Lower housing and deck of a bench microplate washer. x from the rear, y from the left side, z from the bench, in mm.
- Covers a sheet chassis: floor x 4.5 to 361, y 5.5 to 269.5, underside at z 8. Its rear panel, x 4.5 to 6, rises to z 74, and to z 134 right of y 152.
- Rests on four M3 pillars, tops at z 69.5: (60, 14), (352, 40), (352, 260), (142, 260).
- A hood turns on two 6 mm pins at x 14, z 96, between side walls whose inner faces are at y 3.75 and 142.75.
- A cover closes the half right of y 147, with M3 screws at x 96 and 322, y 171 and 251. It stands on 80 mm pillars at x 96 and on its own bosses at x 322. Its sides end in an arch of radius 500.2 about x 62, z -361, and at the deck where that arch runs lower.
- Through the deck pass 8 mm posts at (65.5, 128.5) and (308.5, 128.5), four M4 screws at y 15 (x 136, 208, 280, 334), an 8 x 6 clamp post travelling x 106 to 242 at y 115.5, and a lift with hoses, x 6 to 41, y 26 to 101.
- Inside the rear panel, above the deck, sit a mains inlet, an earth stud and a wire clip, x up to 65, y 179 to 249. The base is lowered over them; their wires and the keypad's run down through the deck.
- Parts travelling above come down to z 84.
- At the loading position it must hold a sprung lever open at (223.6, 103), against 6 N.
- 30 ml spilled must not reach the mains parts, which stand right of y 129. A sealed wall on the chassis floor, y 126 to 129, parts them from the wet side, where the floor has drains.
- 1,500 a year.

The base must cover the chassis, carry hood and cover, and let the drives through without letting a spill reach the mains parts. It is injection moulded in flame-retardant PC-ABS, with 3 mm walls and 1 degree of draft. Only the two raised walls differ: they thin from 3.4 mm at the deck to 1.9 mm at their highest.

The deck lies at z 81, 3 mm under the lowest part that travels over it. Spread over the open left side, 30 ml stands about 0.63 mm deep, so the openings there have 1.5 mm rims. Only the lift's opening has none at its rear edge; what enters there falls left of the floor's sealed wall and drains away. The openings leave 1.25 mm around the posts and the travelling clamp.

The raised wall at y 148 runs down into the deck at x 296, and over the last 69 mm the cover only stands flat on it. Water can creep under there, and with nothing behind the cover's edge it would run to the wire opening, which has no rim. So a rib 1.5 mm high and 1.5 mm wide, over twice the spill's depth, stands inside the cover's left, front and right edges, from x 290 forward, with its outer faces at y 151.3, x 357 and y 270.4. There it joins both raised walls, and at the front it stays clear of the cover's bevelled corners.

A 4 mm peg, 5.5 mm high, opens the lever and overlaps it by 2.5 mm. With 6 N at its tip the peg's foot sees 6 x 5.5 / 6.3 = 5 MPa.

Two 6 mm thick lugs take the hood pins; their bores are reamed after moulding, which keeps them in line. Four 8 mm bosses hold heat-set inserts over the pillars. Two raised walls close the sides under the cover's arch, 0.2 mm clear of it; the cover itself stands on the deck at its four screws. Lips on the walls back up the rear panel when a mains plug is pulled. The rear window's edges lean 3 degrees, so the mould halves shut without rubbing.

The part in FreeCAD (millimetres):

```python
"""Base."""

import math

import FreeCAD as App
import Part
from FreeCAD import Vector

UP, RIGHT = Vector(0, 0, 1), Vector(0, 1, 0)
M3_CLEAR = 3.4
DEPTH, WIDTH, SKIRT_Z, DECK_Z, WALL, DRAFT, CORNER, EDGE = 366, 275, 4, 81, 3, 1, 5, 1
LEAN = (DECK_Z - SKIRT_Z) * math.tan(math.radians(DRAFT))  # the walls stand so far in at the deck
RIM, REAR_LIP_Z = 1.5, 68
INSIDE_R, SHUT_OFF = 1.2, 3  # the base's inside corners, which clear the rear panel's edges; the lean of window edges, where a mould's halves shut
TOWER_Y, TOWER_WALL = 148, 3.4
ARCH_X = 62
ARCH_TOP = 179
ARCH_R = 540
SEAM_R = 500
COVER_Y = (TOWER_Y + WIDTH - LEAN) / 2
LIFT_OPENING = (4.4, 42), (24, 106)
WIRE_OPENING = (-1, 82), (165, 258)
PILLARS, PILLAR_L = [(60, 14), (352, 40), (352, 260), (142, 260)], 60
BOSS_D, INSERT_D, INSERT_L = 8, 4, 5
COVER_BOSSES = [(x, COVER_Y + side * 40) for x in (96, 322) for side in (-1, 1)]
COVER_RIB = (290, 357), (151.3, 270.4)  # its outer faces; it starts beside the raised walls and joins them
GLIDE_X = (136, 208, 280, 334)
GLIDE_Y = 15
GLIDE_HOLE = 7.5
PIVOT_X = 14
PIVOT_Z = 96
HOOD_Y = 73.25
HOOD_HALF = 72.5
PIN_D = 6
LUG_Y, LUG_T, LUG_R = HOOD_HALF - WALL - 0.6, 6, 6.5
BAR_Y = 128.5
TRAVEL = (-134.5, 0.5)
SLIDE_X = (204, 304)
POST_D = 8
DECK_PLAY = 1.25
POST_X = SLIDE_X[0] + TRAVEL[0] - POST_D / 2, SLIDE_X[1] + TRAVEL[1] + POST_D / 2  # the posts are the end stops
PUSHER_AT = (232.5, 115.3)
PUSHER_TURN = 37
PUSHER = App.Placement(Vector(*PUSHER_AT, 0), App.Rotation(UP, PUSHER_TURN))
PUSHER_HALF = 4.5
PEG_X = -14.5
PEG_D = 4
PEG_H = 5.5
SHEET_T = 1.5
FLOOR_UNDER = 8
PANEL_X = 4.5
FLOOR_Z, PANEL_IN = FLOOR_UNDER + SHEET_T, PANEL_X + SHEET_T
BELT_Y = 115.5
CLAMP_X = 241
CLAMP_POST = (8, 6)


def about(middle, size):
    return middle - size / 2, middle + size / 2


def outline(x, y, z, r=0):
    """A rectangle between limits at height z, its corners rounded by r."""
    (x0, x1), (y0, y1) = x, y
    if not r:
        return Part.makePolygon([Vector(x0, y0, z), Vector(x1, y0, z), Vector(x1, y1, z), Vector(x0, y1, z), Vector(x0, y0, z)])
    return Part.Wire([
        Part.makeLine(Vector(x0 + r, y0, z), Vector(x1 - r, y0, z)),
        Part.makeCircle(r, Vector(x1 - r, y0 + r, z), UP, 270, 360),
        Part.makeLine(Vector(x1, y0 + r, z), Vector(x1, y1 - r, z)),
        Part.makeCircle(r, Vector(x1 - r, y1 - r, z), UP, 0, 90),
        Part.makeLine(Vector(x1 - r, y1, z), Vector(x0 + r, y1, z)),
        Part.makeCircle(r, Vector(x0 + r, y1 - r, z), UP, 90, 180),
        Part.makeLine(Vector(x0, y1 - r, z), Vector(x0, y0 + r, z)),
        Part.makeCircle(r, Vector(x0 + r, y0 + r, z), UP, 180, 270),
    ])


def block(x, y, z, r=0, taper=0):
    """A block between limits, x and y taken at z[0]. It narrows toward z[1], which may lie below."""
    start = outline(x, y, z[0], r)
    if not taper:
        return Part.Face(start).extrude(Vector(0, 0, z[1] - z[0]))
    lean = abs(z[1] - z[0]) * math.tan(math.radians(taper))
    end = outline((x[0] + lean, x[1] - lean), (y[0] + lean, y[1] - lean), z[1], r - lean if r else 0)
    return Part.makeLoft([start, end], True, True)


SLOT_X = CLAMP_X + TRAVEL[0] - CLAMP_POST[0] / 2 - DECK_PLAY, CLAMP_X + TRAVEL[1] + CLAMP_POST[0] / 2 + DECK_PLAY


def base_body():
    body = block((0, DEPTH), (0, WIDTH), (SKIRT_Z, DECK_Z), CORNER, DRAFT)
    body = body.makeFillet(EDGE, [e for e in body.Edges if e.CenterOfMass.z > DECK_Z - 0.1])

    # the two arched walls under the cover
    walls = block((0, DEPTH), (TOWER_Y - LEAN, WIDTH), (SKIRT_Z, ARCH_TOP), CORNER, DRAFT)
    ledge_x = CORNER + 1, DEPTH - 2 * CORNER
    walls = walls.fuse(block(ledge_x, about(TOWER_Y, 2 * WALL), (DECK_Z - WALL, DECK_Z))).removeSplitter()
    foot = Vector(sum(ledge_x) / 2, TOWER_Y, DECK_Z)
    walls = walls.makeFillet(INSIDE_R, [e for e in walls.Edges if (e.CenterOfMass - foot).Length < 0.01])
    left, right, top = TOWER_Y + TOWER_WALL - 1, WIDTH - LEAN - TOWER_WALL + 1, ARCH_TOP + 16
    bay = block((PANEL_X - 1.3, DEPTH), (left, right), (top, DECK_Z), 0, 0.5)
    bay = bay.makeFillet(INSIDE_R, [e for e in bay.Edges if e.CenterOfMass.z < top - 1])
    walls = walls.cut(bay)
    walls = walls.cut(block((-9, DEPTH), (left + 5, right - 5), (top, DECK_Z), 0, 0.5))  # two lips hold the rear panel against the mains plug's pull
    walls = walls.common(Part.makeCylinder(SEAM_R, WIDTH, Vector(ARCH_X, COVER_Y - WIDTH / 2, ARCH_TOP - ARCH_R), RIGHT))
    body = body.fuse(walls).removeSplitter()

    # hinge lugs
    details = [
        block(about(PIVOT_X, 2 * LUG_R), about(HOOD_Y + side * (LUG_Y - LUG_T / 2), LUG_T), (DECK_Z, PIVOT_Z + LUG_R), 0, 0.6)
        for side in (-1, 1)
    ]
    details += deck_openings(RIM, DECK_Z, RIM)  # rims keep spills out of the openings
    # the peg that opens the pusher
    peg_at = PUSHER.multVec(Vector(PEG_X, -PUSHER_HALF - PEG_D / 2, DECK_Z))
    details.append(Part.makeCone(PEG_D / 2 + 0.05, PEG_D / 2 - 0.05, PEG_H, peg_at))
    # a rib stops what creeps under the cover, where that only stands on the deck
    (x0, x1), (y0, y1) = COVER_RIB
    rib_z = DECK_Z - 1, DECK_Z + RIM
    rib = block((x0, x1), (y0, y1), rib_z)
    details.append(rib.cut(block((x0 - 1, x1 - RIM), (y0 + RIM, y1 - RIM), rib_z)))
    return body.fuse(details).removeSplitter()


def deck_openings(grown, z, height):
    openings = [Part.makeCylinder(GLIDE_HOLE / 2 + grown, height, Vector(x, GLIDE_Y, z)) for x in GLIDE_X]
    openings += [Part.makeCylinder(POST_D / 2 + DECK_PLAY + grown, height, Vector(x, BAR_Y, z)) for x in POST_X]
    slot_y = about(BELT_Y, CLAMP_POST[1] + 2 * (DECK_PLAY + grown))
    openings.append(block((SLOT_X[0] - grown, SLOT_X[1] + grown), slot_y, (z, z + height)))
    x, y = LIFT_OPENING
    openings.append(block((x[0] + grown, x[1] + grown), (y[0] - grown, y[1] + grown), (z, z + height)))
    return openings


def base_windows():  # the rear panel fills them
    lean = (DECK_Z - SKIRT_Z) * math.tan(math.radians(SHUT_OFF))
    return [block((-9, PANEL_IN + lean), (y, WIDTH - 5), (SKIRT_Z, z), 0, SHUT_OFF) for y, z in ((6, REAR_LIP_Z), (TOWER_Y + TOWER_WALL + 1 - lean, DECK_Z))]


def base_moulding():
    under = DECK_Z - WALL
    base = base_body()
    hollow = block((WALL, DEPTH - WALL), (WALL, WIDTH - WALL), (SKIRT_Z, under), 3, DRAFT)
    hollow = hollow.makeFillet(INSIDE_R, [e for e in hollow.Edges if e.CenterOfMass.z > under - 0.1])
    base = base.cut(hollow)
    for window in base_windows():
        base = base.cut(window)
    passage = (PANEL_X - 0.3 - LEAN, PANEL_IN + 0.5 + LEAN), (TOWER_Y + TOWER_WALL + 0.1 - LEAN, WIDTH - TOWER_WALL - 0.1)
    base = base.cut(block(*passage, (SKIRT_Z, DECK_Z + INSIDE_R), 2.4, DRAFT))  # the rear panel passes through the deck
    base = base.cut(block(*WIRE_OPENING, (under, DECK_Z), 5))
    bottom = DECK_Z + RIM - 2 * WALL
    holes = deck_openings(0, bottom, 2 * WALL)
    holes += [Part.makeCylinder(M3_CLEAR / 2, 2 * WALL, Vector(x, y, bottom)) for x, y in COVER_BOSSES]
    base = base.cut(holes).removeSplitter()

    feet = [Vector(x, y, FLOOR_Z + PILLAR_L) for x, y in PILLARS]
    boss_l = under - FLOOR_Z - PILLAR_L
    base = base.fuse([Part.makeCone(BOSS_D / 2, BOSS_D / 2 + 0.2, boss_l, p) for p in feet]).removeSplitter()
    base = base.cut([Part.makeCone(INSERT_D / 2, INSERT_D / 2 - 0.08, boss_l, p) for p in feet])
    return base.cut([Part.makeCylinder(INSERT_D / 2, INSERT_L, p) for p in feet])


lug_bores = [
    Part.makeCylinder(PIN_D / 2, LUG_T + 1, Vector(PIVOT_X, HOOD_Y + y - 0.2, PIVOT_Z), RIGHT)
    for y in (-LUG_Y, LUG_Y - LUG_T)
]

result = base_moulding().cut(lug_bores).removeSplitter()
Part.show(result)
```
